- A hollow stub on which one side of a robot's tilting wrist turns, opposite the driven side.
- Datum: the tilt axis and the fork's outer side face; inward is positive.
- Fork: bore 66 mm through a 12 mm cheek, six M4 threads on a 77 mm circle in the outer face.
- The tilt housing begins at 14 mm. It holds a rotary seal from 14 to 21 mm and a ball bearing from 21 to 28 mm, both for a 50 mm shaft.
- Two motor leads and their clamp pass through the middle. On the way in they need a circle of 38.5 mm.
- Outside the fork, coiled leads sweep past from 9 mm above the face.
- Load: the tool's moment of 47.6 N m over 92 mm between bearings, plus half of 200 N: about 620 N across the bearing.
- Motion: ±135°, all day, in dust.
- Make 800 a year.

The hole sets the size here, not the load. A 40 mm bore lets the leads and clamp through and leaves a 5 mm wall under the 50 mm journal. At its root, 620 N × 12.5 mm on a modulus of 7,200 mm³ gives about 1 MPa.

A seal lip running on it all day would wear a soft shaft. So the spigot is turned from C45, and the journal is induction hardened and ground to 50.01 mm, a light press fit for the bearing. It runs from the cheek's inner side to 28 mm, where the bearing ends. The rest is blackened.

A pilot that fits the 66 mm bore centres it. The collar is 88 mm across and 8 mm thick, 1 mm short of the moving leads. The six screw heads are sunk 4 mm, their full height, so nothing scrapes the leads. The mouth of the bore has a 3 mm chamfer for the same reason.

CAD program (CadQuery, mm):

```python
"""J5 spigot."""

import cadquery as cq

LEAD = 0.5
MILLED_FIT = 0.12
CLEAR = {3: 3.4, 4: 4.5, 5: 5.5, 6: 6.6, 8: 9, 10: 11, 16: 18}

FORK_HALF = 62
FORK_GAP = 50
SPIGOT_PILOT, SPIGOT_PCD = 66, 77
TILT_HALF = 48
BEARING_5 = (50, 65, 7)  # the J5 support bearing and its seal have the same sizes

SPIGOT_R, SPIGOT_COLLAR, SPIGOT_BORE = 44, 8, 40
JOURNAL = BEARING_5[0] + 0.01  # k5, ground for the bearing and the seal's lip
SPIGOT_STEP, SPIGOT_END = FORK_HALF - FORK_GAP, FORK_HALF - TILT_HALF + 2 * BEARING_5[2]
SPIGOT_OUTSIDE = [
    (SPIGOT_R - LEAD, -SPIGOT_COLLAR),
    (SPIGOT_R, LEAD - SPIGOT_COLLAR),
    (SPIGOT_R, 0),
    ((SPIGOT_PILOT - MILLED_FIT) / 2, 0),
    ((SPIGOT_PILOT - MILLED_FIT) / 2, SPIGOT_STEP - LEAD),
    (SPIGOT_PILOT / 2 - LEAD, SPIGOT_STEP),
    (JOURNAL / 2, SPIGOT_STEP),
    (JOURNAL / 2, SPIGOT_END - 1.5),
    (BEARING_5[0] / 2 - 0.6, SPIGOT_END),
]
SPIGOT_INSIDE = [
    (SPIGOT_BORE / 2 + 3, -SPIGOT_COLLAR),
    (SPIGOT_BORE / 2, 3 - SPIGOT_COLLAR),
    (SPIGOT_BORE / 2, SPIGOT_END),
]


def make_j5_spigot():
    """Carries the tilt housing's second bearing; the J6 leads pass through it."""
    return (
        cq.Workplane("XZ")
        .polyline(SPIGOT_OUTSIDE + SPIGOT_INSIDE[::-1])
        .close()
        .revolve(360, (0, 0, 0), (0, 1, 0))
        .faces("<Z")
        .workplane(origin=(0, 0, 0))
        .polarArray(SPIGOT_PCD / 2, 0, 360, 6)
        .cboreHole(CLEAR[4], 7.5, SPIGOT_COLLAR / 2)  # keep the heads off the leads
    )


result = make_j5_spigot()
```
